Cables run through the hollow shaft of a reducer in a robot's forearm. The shaft turns at about 4,200 rpm, so the cables need a liner that stands still beside it. Distances are from the forearm face on which the reducer is seated.

- The reducer's bore is 19 mm and extends 55.5 mm back from that face.
- On the other side, the aluminium forearm has a 24 H7 bore, 6 mm deep and in line with the reducer. An 18 mm cable hole continues from its floor.
- The reducer must rest on the forearm alone, never on the liner.
- Three 4 mm and three 3 mm leads pass through and twist by 190 degrees each way. Fill no more than 35 % of the passage.
- The leads may push sideways on the free end with about 20 N. The liner must not touch the shaft.
- 500 a year.

The liner has to fit between a 19 mm spinning bore and six leads. An outside diameter of 18 mm leaves 0.5 mm all round. A 1 mm wall then gives a 16 mm bore, which the leads fill to (3 × 16 + 3 × 9) / 16² = 29 %.

It is held at one end only, by a 24.04 mm collar pressed to the floor of the forearm's bore. With js7 on the collar, the fit is always between 0.008 and 0.051 mm tight. The collar is 5.7 mm long in a 6 mm bore, so it ends 0.3 mm below the face and the reducer never rests on it.

The tube reaches 58 mm back, 2.5 mm beyond the spinning shaft, so the leads don't touch the shaft's end. It is turned from 6061-T6 and anodised. A 20 N push bends its end by 20 × 58.3³ / (3 × 70,000 × 1,936) = 0.01 mm. Both mouths of the bore are chamfered for the cables.

CAD program (CadQuery, mm):

```python
"""Roll tube."""

import cadquery as cq

ROLL_BORE = 16
TUBE_SEAT_D, TUBE_SEAT_DEPTH, TUBE_PRESS, TUBE_ROOM = 24, 6, 0.04, 0.3  # the roll tube's collar is pressed to the floor of this bore, and stays clear of the reducer


def tube_profile(bore, d, flange, t, length, press, room=0.0):
    # Keeps the harness off a fast hollow shaft; its flange is pressed into the link and shut in by the reducer
    inner, outer = bore / 2, (flange + press) / 2
    return [
        (inner, -length + 0.3),
        (inner + 0.3, -length),
        (d / 2, -length),
        (d / 2, room),
        (outer, room),
        (outer, t - 0.3),
        (outer - 0.3, t),
        (inner + 0.8, t),
        (inner, t - 0.8),
    ]


ROLL_TUBE = tube_profile(ROLL_BORE, 18, TUBE_SEAT_D, TUBE_SEAT_DEPTH, 58, TUBE_PRESS, TUBE_ROOM)

result = cq.Workplane("XZ").polyline(ROLL_TUBE).close().revolve(360, (0, 0, 0), (0, 1, 0))
```
